The operator console hangs on a swinging arm, and this is the member between the arm's two upright hubs. The datum is the inner hub's axis, at the arm's mid height. The inner hub is 130 mm across and reaches from 80 mm below to 65 above; the outer hub, 545 mm away, is 150 mm across and reaches from 73 below to 92 above. Both are mild steel and are welded to this member; a 12 mm hole in each hub's wall, at the arm's mid height, vents it meanwhile. Console and arm weigh 90 kg, which you may take as hanging on the outer axis. An operator may also lean on the grab bar with 300 N, up to 320 mm beyond that axis. The console must not sag visibly. Forty a year.

The load can come from either side of the arm as it is pushed about, and it twists the arm when the console is turned. A closed square section suits both. I saw it from S235 box tube, 76.2 mm square with a 4.76 mm wall, which fits the 138 mm of height common to both hubs and welds well to them.

Worst is the joint at the inner hub, where the tube begins 53 mm from the axis: 883 N · 492 mm + 300 N · 812 mm = 678 N m. Over a section modulus of about 29,000 mm³ that is 23 MPa, low enough for a weld that sees many swings. The console's weight bends the tube by about 0.2 mm.

Both ends are milled hollow, to 130 and 150 mm diameter, so they fit the hubs all round. Straight cuts would leave gaps of 12 mm at the inner hub's sides for the weld to fill.

The part in OpenSCAD (millimetres):

```openscad
// Arm tube. x runs from the inner hub's axis to the outer hub's; z = 0 is the floor, 370 below the arm's mid height.

$fn = 192;

ARM_LENGTH = 545;
ARM_Z = 370;
ARM_TUBE = [76.2, 76.2];
ARM_WALL = 4.763;
INNER_HUB = [130, [290, 435]];  // diameter, z span
OUTER_HUB = [150, [297, 462]];

module oblong(size, r) {
    offset(r) offset(delta = -r) square(size, center = true);
}

module box_tube(size, length, wall) {
    rotate([90, 0, 90])
        linear_extrude(length)
            difference() {
                oblong(size, 1.5 * wall);
                oblong([size[0] - 2 * wall, size[1] - 2 * wall], wall / 2);
            }
}

module hub(x, d, z) {
    translate([x, 0, z[0]]) cylinder(d = d, h = z[1] - z[0]);
}

difference() {
    translate([0, 0, ARM_Z]) box_tube(ARM_TUBE, ARM_LENGTH, ARM_WALL);
    hub(0, INNER_HUB[0], INNER_HUB[1]);
    hub(ARM_LENGTH, OUTER_HUB[0], OUTER_HUB[1]);
}
```
